Please design the centre piece that carries the three arms of a hydraulic gripper and shares out the oil to them. We build two a year.

Take the manifold's underside as datum, with depths measured down from it. The manifold has M4 threads on a 17 mm radius at 30, 90, 210 and 270 degrees, 3 mm dowels on the same radius at 150 and 330, and one oil port on a 24.5 mm radius at 240.

The arms point to 0, 120 and 240 degrees. Their flanges, 28 wide and 20 high, stand 29 mm from the axis and are centred 11 mm down. Each has M3 screws 10 mm to either side, at depths 5 and 17, a 3 mm dowel at 15 and an oil port at 6, with its own O-ring. Each arm carries 10 N, 101 mm out from its flange. Oil is at 1.5 MPa, with relief at 1.75.

Produce presses against the underside, so keep it free of projections and within 25 mm of the datum.

Three flat arm faces at 120 degrees suggest a hexagon, 58 mm across flats, which leaves a free flat opposite each arm. I mill it from 7075 so that the M3 threads hold well, and trim the corners to a 65 mm circle. At 21 mm thick it just covers the arm flanges.

The free flats solve the oil supply. A 3.3 mm drilling runs from each arm port through the axis to the opposite flat. All three cross in the middle, so the manifold's single port, which drops into one of them, feeds every arm. As 3.3 mm is also the core size for M4, the open ends are tapped and plugged.

The manifold port gets a recess 0.75 mm deep for a 1 mm O-ring, a squeeze of a quarter. The M4 screws enter from below, with their heads sunk in seats 7.5 mm deep, so nothing stands out toward the produce.

CAD program (FreeCAD, mm):

```python
"""Hub. Its underside, with the seats for the screw heads, is the palm and lies at z = 0. z runs up to the datum, the manifold's underside, at z = 21."""

import math
import FreeCAD as App
import Part
from FreeCAD import Vector

AZIMUTH = {"front": 255, "right": 15, "left": 135}
HUB_H = 21
HUB_AF, HUB_D, HUB_SCREW_R, HUB_SCREW_SEAT, HUB_FEED_R = 58, 65, 17, 13.5, 24.5
ARM_H = 20
ARM_SCREWS = [(y, z) for y in (-10, 10) for z in (-6, 6)]
OIL_UP, DOWEL_DOWN, SPARE_DOWN = 5, 4, 6  # from the middle of an arm's flange
SEAT_D, SEAT_H = 6.2, 0.75  # recess for a 4 x 1 O-ring
EDGE, LEAD_IN = 0.5, 0.3
COARSE = {2: 0.4, 2.5: 0.45, 3: 0.5, 4: 0.7, 5: 0.8}
CLEAR = {2: 2.4, 2.5: 2.9, 3: 3.4, 4: 4.5, 5: 5.5}
X = Vector(1, 0, 0)
Z = Vector(0, 0, 1)


def drilling(at, along, d, depth):
    return Part.makeCylinder(d / 2, depth, at, along)


def tapped(at, along, size, length, depth=None):
    """A thread of that length in a core hole, which is two pitches deeper unless its depth is given."""
    pitch = COARSE[size]
    core = drilling(at, along, round(size - pitch, 2), depth or length + 2 * pitch)
    return [core, drilling(at, along, size, length)]


def reamed(at, along, d, depth):
    """A hole of H7, reamed or bored, with a lead-in."""
    lead = LEAD_IN if d < 8 else EDGE
    return [drilling(at, along, d, depth), Part.makeCone(d / 2 + lead, d / 2, lead, at, along)]


def drill(piece, holes):
    """Cuts the drillings out of the piece."""
    for hole in holes:
        piece = piece.cut(hole)
    return piece


def polar(r, angle):
    return r * math.cos(math.radians(angle)), r * math.sin(math.radians(angle))


def turned(v, angle):
    return App.Rotation(Z, angle).multVec(v)


HUB_TURN = AZIMUTH["right"]
HUB_SCREWS = [polar(HUB_SCREW_R, a) for a in (30, 90, 210, 270)]
HUB_DOWELS = [polar(HUB_SCREW_R, a) for a in (150, 330)]
HUB_FEED = polar(HUB_FEED_R, AZIMUTH["front"] - HUB_TURN)  # over the drilling to the front arm


def arm_face_holes(middle, inward):
    """Four threads and a dowel hole for an arm's flange."""
    across = Z.cross(inward)
    holes = []
    for y, z in ARM_SCREWS:
        holes += tapped(middle + across * y + Z * z, inward, 3, 6.75, 7.6)
    return holes + reamed(middle - Z * DOWEL_DOWN, inward, 3, 5)


HUB_OIL_Z = ARM_H / 2 + OIL_UP
HUB_SIDE_HOLES = []
for k in range(3):
    out = turned(X, 120 * k)
    face = out * (HUB_AF / 2)
    HUB_SIDE_HOLES += arm_face_holes(face + Z * (ARM_H / 2), -out)
    # the core hole runs right across the hub and is the arm's oil drilling
    HUB_SIDE_HOLES += tapped(Z * HUB_OIL_Z - face, out, 4, 6.5, HUB_AF)
    HUB_SIDE_HOLES += tapped(Z * (ARM_H / 2 - SPARE_DOWN) - face, out, 4, 6)

HUB_TOP_HOLES = [drilling(Vector(*p, HUB_H), -Z, CLEAR[4], HUB_H) for p in HUB_SCREWS]
for p in HUB_DOWELS:
    HUB_TOP_HOLES += reamed(Vector(*p, HUB_H), -Z, 3, 5)
HUB_TOP_HOLES.append(drilling(Vector(*HUB_FEED, HUB_H), -Z, 3, HUB_H - HUB_OIL_Z))
HUB_RING_SEAT = drilling(Vector(*HUB_FEED, HUB_H), -Z, SEAT_D, SEAT_H)
HUB_HEAD_SEATS = [drilling(Vector(*p, 0), Z, 8, HUB_H - HUB_SCREW_SEAT) for p in HUB_SCREWS]

corner_r = HUB_AF / 2 / math.cos(math.radians(30))
corners = [Vector(*polar(corner_r, 30 + 60 * k), 0) for k in range(6)]
hexagon = Part.Face(Part.makePolygon(corners + corners[:1]))
hub = hexagon.extrude(Z * HUB_H).common(Part.makeCylinder(HUB_D / 2, HUB_H))
hub = drill(hub, [*HUB_TOP_HOLES, HUB_RING_SEAT, *HUB_HEAD_SEATS, *HUB_SIDE_HOLES])

result = hub
Part.show(result)
```
